Lower half of the wrist on a teaching robot: it connects the wrist servo's horn to the upright post that guides the hand.

Datum: wrist axis x = y = 0; z = 0 at the horn's lower face, with the shaft pointing down.
- Horn: two arms along x, M2 screws 8 mm either side of the axis. Its M3 centre screw (head 5.5 mm) is driven from below.
- Post: its flank lies in the plane y = -10, from x = 46 to 56, and starts at z = 1.5. An M3 screw joins it at x = 48.9, z = 5, with the head on the side toward y = 0. Epoxy between the two faces keeps the joint from turning on that one screw.
- The hand's slide moves up and down just beyond x = 52.5. It tilts slightly and must not touch this piece.
- The outer link's rails turn above, with lower edges at z = 9, within a radius of 42 mm.
- Servo torque 0.27 N·m; about 5 N sideways at the axis.

One is made a year. The room is dry.

This piece needs a level face for the horn and an upright face for the post, which is what an angle offers. I take aluminium, 20 × 10 × 1.5, sawn to 73.5 mm. The wide leg lies under the horn, and the narrow one stands up with its outer face in the plane y = -10, flat against the post.

At its full 10 mm the upright leg would pass the rails by only 0.5 mm. I mill it back to 8.5 mm from the tail to x = 45, which gives 2 mm. Beyond x = 45 no rail comes, and there the leg keeps its full height, because the head of the M3 screw needs the face.

The arm ends at x = 51.5, 1 mm short of the slide, so that the slide can tilt in its play without rubbing on metal.

The horn takes two 2.2 mm holes, with a 7 mm hole between them for the centre screw's head. The loads are small for this section.

The model, in build123d:

```python
"""Lower arm. x = 0 is the wrist axis; y = 0 and z = 0 are the angle's outer faces, at y = -10 and z = -1.5 from the brief's datum."""

from build123d import *

WIDE, NARROW, WALL = 20, 10, 1.5
RAIL_WALL = 1
MIDDLE = WIDE / 2
CORNER_R = 3  # where a leg is cut away
CLEAR = {2: 2.2, 3: 3.2, 4: 4.3, 10: 10.5}
PIVOT_HOLE, PIVOT_LEAD_IN = 4.2, 4.8  # runs on an M4 screw
ACCESS_HOLE = 7  # for the horn's centre screw
HORN_FACE = 18
HORN_HOLES = (8, 11, 14, 17)
HORN_BOLT = HORN_HOLES[0]
LOWER_Z = 94
STEP = RAIL_WALL + HORN_FACE
LINK_1_Z = LOWER_Z + STEP
LINK_2_Z = LINK_1_Z + WALL + STEP
CAGE_H = 37
ARM_TAIL = 22
LOWER_ARM_Z = LINK_2_Z - STEP - WALL
UPPER_ARM_Z = LINK_2_Z + CAGE_H + 14.5
ARM_LEG, ARM_RELIEF_END = 8.5, 45  # the upright leg is cut back to pass the rails by 2
GUIDE_X = 56
GUIDE_FOOT = 116
LAP_BOLTS = (GUIDE_FOOT + 3.5, UPPER_ARM_Z - 4.5)  # through arms and post, heads inside, where a nut's corner would rub on the slide
GUIDE_PLAY = 0.2
LINER_T = 0.25
SLIDE_X = GUIDE_X - 2 * WALL - LINER_T - GUIDE_PLAY
ROLLER_D = 7
BOLT_X = SLIDE_X - GUIDE_PLAY - ROLLER_D / 2
ARM_END = 51.5  # well short of the slide, which tilts in its guide and must bear on PTFE alone
LOWER_ARM = dict(span=(-ARM_TAIL, ARM_END), holes=[(0, MIDDLE, ACCESS_HOLE)] + [(s * HORN_BOLT, MIDDLE, CLEAR[2]) for s in (-1, 1)],
                 leg_holes=[(BOLT_X, LAP_BOLTS[0] - LOWER_ARM_Z, CLEAR[3])], relief=(-ARM_TAIL - CORNER_R, ARM_RELIEF_END, ARM_LEG))


def drilled_angle(span, holes=(), leg_holes=(), pivot=None, lead_in_inside=False, relief=None, section=(WIDE, NARROW, WALL)):
    """A length of angle with its holes."""
    wide, high, wall = section
    with BuildPart() as angle:
        with BuildSketch(Plane.YZ.offset(span[0])):
            Polygon((0, 0), (wide, 0), (wide, wall), (wall, wall), (wall, high), (0, high), align=None)
        extrude(amount=span[1] - span[0])
        for x, y, d in holes:
            with Locations((x, y, wall)):
                Hole(d / 2, wall)
        for x, z, d in leg_holes:
            with Locations(Plane((x, 0, z), z_dir=(0, -1, 0))):
                Hole(d / 2, wall)
        if pivot:
            with Locations(Plane((*pivot, wall)) if lead_in_inside else Plane((*pivot, 0), z_dir=(0, 0, -1))):
                CounterSinkHole(PIVOT_HOLE / 2, PIVOT_LEAD_IN / 2, wall, 90)
        if relief:
            start, end, kept = relief
            with BuildSketch(Plane.XZ):
                with Locations((start, kept)):
                    RectangleRounded(end - start, high, CORNER_R, align=Align.MIN)
            extrude(amount=-wall, mode=Mode.SUBTRACT)
    return angle.part


result = drilled_angle(**LOWER_ARM)
```
